The encoder bay of a small motor is open at the back. Design its closure.

- Bay: 36 mm square inside, corner radius 6.5. Ribs on both side walls narrow it to 30 mm in the middle.
- Each rib has an M2.5 thread, 17.5 mm from the centre.
- Outside, the motor is 42 mm square with its corners cut to a 54 mm circle. The closure should not overhang it, since the motor slides past cables and brackets.
- At most 3 mm may be added to the motor's length.
- IP40, dry air. People touch it.
- It is opened only to reach the encoder board.
- 1,000 a year.

With only 3 mm to add, screw heads must lie inside the plate. It is 2 mm thick, and the countersinks for the M2.5 screws go 1.35 mm deep, so the back stays flat and some metal remains under each head.

Countersunk screws in a loose plate would decide its position by themselves. A spigot, 1 mm high, sets bounds to that: it places the plate before the screws go in, and their heads can then shift it only within the spigot's play. It measures 29.8 × 35.8 mm and fits between the ribs and the bay's other two walls with 0.1 mm of play on each side. Along two walls it also turns the joint into a step, which keeps dust from a straight way in there. A 0.3 mm chamfer leads it into the bay.

I mill it from 6061 to the motor's own outline, so nothing overhangs. Tumbling breaks the edges for the hand before it is painted.

The model, in CadQuery:

```python
"""Lid."""

import cadquery as cq

CLEARANCE_HOLE = {2.5: 2.9, 3: 3.4, 4: 4.5}
LEAD_IN = 0.3
MOTOR_SIDE, MOTOR_CORNER_D = 42, 54
LID_T = 2
BAY_W = 36
BAY_FILLET = 6.5
RIB_X = 17.5
RIB_D = 5
LID_M = 2.5
LID_SINK_D = 5.6
LID_SPIGOT_H, LID_PLAY = 1, 0.1
RIBS = [(RIB_X, 0), (-RIB_X, 0)]


def cornered_square(side, corner_d, height):
    corners = cq.Workplane("XY").circle(corner_d / 2).extrude(height)
    return cq.Workplane("XY").rect(side, side).extrude(height).intersect(corners)


def lid_spigot():
    return (
        cq.Workplane("XY")
        .rect(2 * (RIB_X - LID_PLAY) - RIB_D, BAY_W - 2 * LID_PLAY)
        .extrude(-LID_SPIGOT_H)
        .edges("|Z")
        .fillet(BAY_FILLET)
        .faces("<Z")
        .edges()
        .chamfer(LEAD_IN)
    )


lid = (
    cornered_square(MOTOR_SIDE, MOTOR_CORNER_D, LID_T)
    .union(lid_spigot())
    .faces(">Z")
    .workplane(origin=(0, 0, LID_T))
    .pushPoints(RIBS)
    .cskHole(CLEARANCE_HOLE[LID_M], LID_SINK_D, 90)
)

result = lid
```
